A film-thickness sensor hangs in a vacuum chamber and needs cooling water. One tube must bring the water down, return it, and carry the sensor head.

Datum: the lid's underside on the axis of a hollow bolt; z up, x away from the chamber's centre.

- The bolt has two 4.9 mm holes at x = 5.5, y = ±6, from z = −8 to 41. The joints there must be vacuum-tight.
- The head's back face meets the tube at x = −0.2, z = −126. There the tube slopes 20° toward the chamber's centre. A half-round bed in the head takes a return bend with 12 mm between its legs.
- Above the lid, a compression union for 4.76 mm tube goes on each end, at about z = 160. Its nuts are up to 14.3 across flats and need spanner room.
- The bolt's 1-14 nut must pass over the tube's ends after brazing.
- Water at 2 bar; baked at 100 °C.
- 12 a year.

A single bent tube leaves no water joint inside the vacuum, so I use one length of 4.76 × 0.9 mm 304L. It is brazed into the bolt and the head, and it's stiff enough to carry the head.

The legs run straight down, 12 mm apart. A knee of 15 mm radius turns them 20°, and 14 mm further on the return bend starts. Its 6 mm radius stretches the outer wall by 2.38 / 6 = 40%. That calls for annealed tube, and the first bends must be checked for thinning.

At the top two needs clash: the nut wants the legs close together and the unions want them apart. The tube is therefore made with straight legs, 16.8 mm over both, and the nut goes on. Then each leg is spread 8° by hand from z = 107. The ends stand 27.6 mm apart, which leaves room for spanners.

The model, in OpenSCAD:

```openscad
// Crystal water tube.

$fn = 96;

DECK_Z = 335;
CHAMBER_L = 350;
RING_WEB = 3.9;
CHAMBER_Z0 = DECK_Z + RING_WEB;
CHAMBER_Z1 = CHAMBER_Z0 + CHAMBER_L;
LID_Z = CHAMBER_Z1 + RING_WEB;
TUBE_D = 4.76;
TUBE_WALL = 0.9;
TUBE_X = 5.5;
TUBE_Y = 6;
TUBE_TOP = 857;
SPLAY_Z = 800;
SPLAY = 8;  // the legs are spread once the nut is on, which gives a spanner room at the unions
KNEE_Z = 585;
KNEE_R = 15;
HEAD_TILT = 20;
SHIN_L = 14;
SPLAY_L = TUBE_TOP - SPLAY_Z - KNEE_R * SPLAY * PI / 180;
eps = 0.01;

// where the tube leaves its knee
module knee() {
    translate([TUBE_X - KNEE_R, 0, KNEE_Z - LID_Z])
        rotate([0, HEAD_TILT, 0])
            translate([KNEE_R, 0, 0])
                children();
}

// Where a leg of the water tube leaves the bend that spreads it.
module splayed() {
    translate([TUBE_X, TUBE_Y + KNEE_R, SPLAY_Z - LID_Z])
        rotate([-SPLAY, 0, 0])
            translate([0, -KNEE_R, 0])
                children();
}

// Bent rod, from the +x axis towards +y.
module bend(r, angle, d) {
    rotate_extrude(angle = angle)
        translate([r, 0])
            circle(d = d);
}

// Rod along the path of the tube, its two upper ends longer by extra.
module water_tube_path(d, extra = 0) {
    for (side = [0, 1])
        mirror([0, side, 0]) {
            // leg
            translate([TUBE_X, TUBE_Y, KNEE_Z - LID_Z - eps])
                cylinder(d = d, h = SPLAY_Z - KNEE_Z + 2 * eps);

            // spread upper end
            translate([TUBE_X, TUBE_Y + KNEE_R, SPLAY_Z - LID_Z])
                rotate([90, 0, -90])
                    bend(KNEE_R, SPLAY, d);
            splayed()
                translate([0, 0, -eps])
                    cylinder(d = d, h = SPLAY_L + eps + extra);

            // knee and shin
            translate([TUBE_X - KNEE_R, TUBE_Y, KNEE_Z - LID_Z])
                rotate([-90, 0, 0])
                    bend(KNEE_R, HEAD_TILT, d);
            knee()
                translate([0, TUBE_Y, -SHIN_L - eps])
                    cylinder(d = d, h = SHIN_L + 2 * eps);
        }

    // return bend between the shins
    knee()
        translate([0, 0, -SHIN_L])
            rotate([-90, 0, 90])
                bend(TUBE_Y, 180, d);
}

module crystal_water_tube() {
    difference() {
        water_tube_path(TUBE_D);
        water_tube_path(TUBE_D - 2 * TUBE_WALL, extra = 1);
    }
}

crystal_water_tube();
```
